Each of a robot's two driven wheels hangs from the frame by this housing, which also encloses its greased chain. Take the axle as origin, with z outward from the lid's face; the lid's bearing sits at z = -6 mm. The outer bearing, 25 x 47 x 12 mm, sits at z = 36 to 48, with a 25 x 40 x 7 mm seal outside it. A 21-tooth sprocket on the axle and a 13-tooth one, 108.7 mm away and 6.4° above level, carry 9.525 mm chain at z = 8.65; their hubs reach z = 26. A tensioning block, 24 mm long and 34.5 mm wide, presses on the upper run 54 mm from the axle. The frame rail, 25.4 mm wide, lies 59.7 mm above the axle, centred at z = 46, with M8 screws at -35, 35 and 120 mm. Kerbs push the wheel, at z = 105, up with 1,350 N; a skid puts 440 N up and 350 N sideways, 157 mm below the axle. 200 a year, outdoors.

Bearing seat, lid joint and rail face must agree closely, and a casting would still need all three machined, so I mill the case from a 6061 block, 203 x 104 x 57 mm.

The skid loads the rail screws most: 440 N acts 59 mm outside them and 350 N acts 217 mm below. That is 102 N m, or 9.3 kN over the 11 mm from the screws to the case's outer edge, about 3.1 kN for each M8 screw. Their threads are 17 mm deep. On a kerb the outer bearing takes 1,350 x 111/48 = 3.1 kN.

The chain room is 35 mm deep and leaves about 3 mm round the chain on the large sprocket. It widens upward at 54 mm for the tensioning block, and 11 mm of metal above that holds the M8 screw that presses it down. The bearing's seat opens from the chain room, and the seal's 40 mm bore carries on from it, so all three are cut in one set-up. The step between the two bores is the bearing's shoulder.

Five M5 screws hold the lid. Two 4 mm dowels line up its bearing with this one.

The part in CadQuery (millimetres):

```python
"""Chain case."""

import math
import cadquery as cq

T48 = 4.76
TUBE = 25.4
PITCH = {3: 0.5, 4: 0.7, 5: 0.8, 6: 1, 8: 1.25}
TAP_DRILL = {3: 2.5, 4: 3.3, 5: 4.2, 6: 5, 8: 6.8}
TIGHT = 0.02
SLIP = 0.01
AXLE_Z = 157.5
CASTOR_H = 187
RAIL_X = 196
CASE_BOLT_YS = (35, 120)
CASE_X, CASE_T, CHAIN_ROOM, CHAIN_W = 150, 57, 35, 8.65
AXLE_FLOAT = 0.1
CHAIN_C = 108.7
CHAIN_RISE = 6.4
SHOE_AT = (54, 36.2)
SHOE_L = 24
SHOE_H = 12
CASE_SCREWS = [(-40, -34), (-40, 50), (52, -38), (143, -12), (143, 50)]
CASE_DOWELS = [(-22, 51), (84, -31.5)]


def sin(degrees):
    return math.sin(math.radians(degrees))


def cos(degrees):
    return math.cos(math.radians(degrees))


def drilled(places, diameter, depth):
    """A plain hole's body, along the workplane's normal from each of the places."""
    return places.circle(diameter / 2).extrude(depth)


def tapped(places, size, depth):
    """A blind thread's body from each of the places, with the drill three pitches deeper."""
    return drilled(places, size, depth).union(
        drilled(places, TAP_DRILL[size], depth + 3 * PITCH[size])
    )


TAIL_TOP = CASTOR_H + T48
RAIL_Z = TAIL_TOP + TUBE
CASE_TOP = RAIL_Z - AXLE_Z
CASE_BOLTS = (-CASE_BOLT_YS[0], *CASE_BOLT_YS)
OUTER_SEAT = 13 + AXLE_FLOAT


def case_shape():
    return (
        cq.Workplane("XY")
        .polyline([(-50, -44), (58, -44), (153, -21), (153, CASE_TOP), (-50, CASE_TOP)])
        .close()
        .extrude(CASE_T)
        .edges("|Z and (<X or >X)")
        .fillet(10)
        .edges("|Z")
        .edges(cq.selectors.NearestToPointSelector((58, -44, CASE_T / 2)))
        .fillet(20)
    )


def chain_room():
    belt = belt_line(39, 33, CHAIN_C).extrude(CHAIN_ROOM).rotate((0, 0, 0), (0, 0, 1), CHAIN_RISE)
    shoe = (
        cq.Workplane("XY")
        .center(SHOE_AT[0], SHOE_AT[1] + SHOE_H + 0.5 - 30 / 2)
        .rect(SHOE_L + 20, 30)
        .extrude(CHAIN_ROOM)
        .edges("|Z")
        .fillet(10)
    )
    return belt.union(shoe)


def belt_line(large, small, distance):
    """All that a band round two wheels encloses; the large one is at the origin, the small one on +x."""
    lean = math.degrees(math.asin((large - small) / distance))
    a, b = (large * sin(lean), large * cos(lean)), (distance + small * sin(lean), small * cos(lean))
    return (
        cq.Workplane("XY")
        .moveTo(*a)
        .threePointArc((-large, 0), (a[0], -a[1]))
        .lineTo(b[0], -b[1])
        .threePointArc((distance + small, 0), b)
        .close()
    )


def seat(diameter, depth):
    """A bearing's or seal's bore with its lead-in, down from the origin."""
    r = diameter / 2
    return (
        cq.Workplane("XZ")
        .polyline([(0, 0), (r + 0.5, 0), (r, -0.5), (r, -depth), (0, -depth)])
        .close()
        .revolve(360, (0, 0, 0), (0, 1, 0))
    )


joint = cq.Workplane("XY")
top = cq.Workplane("XZ", origin=(0, CASE_TOP, 0))

case = (
    case_shape()
    .cut(chain_room())
    .cut(
        seat(47 + SLIP, OUTER_SEAT)  # 6005
        .rotate((0, 0, 0), (1, 0, 0), 180)
        .translate((0, 0, CHAIN_ROOM))
    )
    .cut(seat(40, CASE_T).translate((0, 0, CASE_T)))  # seal 25 x 40 x 7
    .cut(tapped(joint.pushPoints(CASE_SCREWS), 5, 12))
    .cut(drilled(joint.pushPoints(CASE_DOWELS), 4 + TIGHT, 10))
    .cut(tapped(top.pushPoints([(u, RAIL_X - CASE_X) for u in CASE_BOLTS]), 8, 17))
    # for the tensioner's screw
    .cut(drilled(top.pushPoints([(SHOE_AT[0], CHAIN_W)]), 8, CASE_TOP - SHOE_AT[1]))
)

result = case
```
